A cable conduit has to cross a robot's elbow without being caught by the forearm. We need a post on the lower arm that holds the conduit's clamp out of the way.

Take as datum the middle between two M6 threads on a flat pad, 62 mm apart along y; z points away from the pad.

The clamp's middle belongs at y = 135, z = 220, on an upright face at x = 22 that looks toward -x. Its two M6 screws sit one above the other, 62 mm apart, and go in from that side.

The forearm's tail sweeps everything beyond y = 50 up to z = 157. On the other side a link's fork passes, from y = -20 outward, above z = 240.

The conduit tugs with up to 50 N in any direction and must not chafe. One per robot, 300 a year.

The clamp has to stand sideways over a space that the tail sweeps, so the post rises first and reaches out afterwards. Up to z = 178 it stays within y = 40; above that, a jib runs out to y = 153. Its lower edge clears the tail by 21 mm.

On the other side the edge slants from y = -40 at z = 60 to y = 10 at the top, away from the link's fork.

One bend in 3 mm S235 makes foot and upright. A tug of 50 N at 220 mm gives 11 N m, and across the 80 mm bend that is 11,000 / 120 = 92 MPa. The clamp stands 135 mm to the side, so the same tug also twists the upright with 6.75 N m, which is 6,750 / 240 = 28 MPa of shear. Together they count as √(92² + 3 × 28²) = 104 MPa, and S235 yields at 235. The post may give several millimetres, which a conduit doesn't mind.

Sheet this thin holds only three turns of an M6 thread, so the clamp's holes are 8.7 mm, for pressed-in nuts. The corners have an 8 mm radius and the laser-cut edges are tumbled, so nothing chafes the conduit.

CAD program (build123d, mm):

```python
"""Conduit post. Origin between its screws; its upright stands toward +x, and the jib reaches toward +y."""

import math
from typing import NamedTuple
from build123d import *

CLEAR = {3: 3.4, 4: 4.5, 5: 5.5, 6: 6.6, 8: 9, 10: 11, 12: 13.5, 16: 17.5, 20: 22}


def outline(points, corner=0, plane=Plane.XY):
    """A polygon with round corners. A point (u, v, r) is a circle that the outline wraps on its way anticlockwise; a negative r is a hollow."""
    spots = [(Vector(*p[:2]), p[2] if len(p) > 2 else 0) for p in points]
    lines = []
    for (a, ra), (b, rb) in zip(spots, spots[1:] + spots[:1]):
        way = (b - a).normalized().rotate(Axis.Z, math.degrees(math.asin((ra - rb) / (b - a).length)))
        right = Vector(way.Y, -way.X)
        lines.append([a + right * ra, b + right * rb, way])
    arcs = []
    for (_, r), before, after in zip(spots, lines[-1:] + lines, lines):
        if not r and corner:
            trim = corner * math.tan(math.radians(before[2].get_angle(after[2])) / 2)
            before[1], after[0] = before[1] - before[2] * trim, after[0] + after[2] * trim
        arcs.append([Edge.make_tangent_arc(before[1], before[2], after[0])] if r or corner else [])
    face = Face(Wire([edge for arc, (a, b, _) in zip(arcs, lines) for edge in (*arc, Edge.make_line(a, b))]))
    return plane * (face if face.normal_at().Z > 0 else -face)


class Side(NamedTuple):
    """A face that looks along out, at level on that axis. Places on it are (x, y), (x, z) or (y, z)."""
    out: str
    level: float

    def point(self, at, depth=0):
        p = list(at)
        p.insert("XYZ".index(self.out[1]), self.level - depth * (1 if self.out[0] == "+" else -1))
        return Vector(*p)

    def place(self, at=(0, 0), depth=0):
        out = self.point((0, 0), -1) - self.point((0, 0))
        return Plane(self.point(at, depth), x_dir=(0, 1, 0) if self.out[1] == "X" else (1, 0, 0), z_dir=out).location


CLAMP_SPAN = 62
PLATE_SHEET = 3
CLINCH = {5: (6.4, 8.7, 2), 6: (8.7, 11, 4)}  # shank, body, height
HOLDER_R = 3
POST_TOE, POST_FACE, POST_W, POST_CORNER = 18, Side("-X", 22), 80, 8  # the conduit's post on the lower arm's head: foot past the screws, inside of the upright, width
POST_CLAMP_AT, POST_JIB = (135, 220), (18, 42)  # the clamp on its jib, outside the sweep of the forearm's tail; the jib past the clamp, and its half height
POST_TOP, POST_TIP, POST_UNDER = POST_CLAMP_AT[1] + POST_JIB[1], POST_CLAMP_AT[0] + POST_JIB[0], POST_CLAMP_AT[1] - POST_JIB[1]
POST_UPRIGHT = [(POST_W / 2, POST_UNDER), (POST_TIP, POST_UNDER), (POST_TIP, POST_TOP), (10, POST_TOP), (-POST_W / 2, 60)]  # its back slants away from the link's fork

inside, heel = POST_FACE.level, POST_FACE.level + PLATE_SHEET
with BuildPart() as post:
    with BuildSketch(Plane.XZ) as side:
        Polygon((-POST_TOE, 0), (heel, 0), (heel, POST_TOP), (inside, POST_TOP), (inside, PLATE_SHEET), (-POST_TOE, PLATE_SHEET), align=None)
        fillet(side.vertices().sort_by_distance((inside, PLATE_SHEET, 0))[0], HOLDER_R)
        fillet(side.vertices().sort_by_distance((heel, 0, 0))[0], HOLDER_R + PLATE_SHEET)
    extrude(amount=POST_TIP, both=True)
    extrude(outline([(-POST_W / 2, -POST_CORNER), (POST_W / 2, -POST_CORNER), *POST_UPRIGHT], POST_CORNER, Plane.YZ), heel, both=True, mode=Mode.INTERSECT)
    fillet(post.edges().filter_by(Axis.Z).group_by(Axis.X)[0], POST_CORNER)
    with GridLocations(0, CLAMP_SPAN, 1, 2):
        Hole(CLEAR[6] / 2, PLATE_SHEET)
    with Locations(POST_FACE.place(POST_CLAMP_AT)), GridLocations(0, CLAMP_SPAN, 1, 2):
        Hole(CLINCH[6][0] / 2)

result = post.part
```
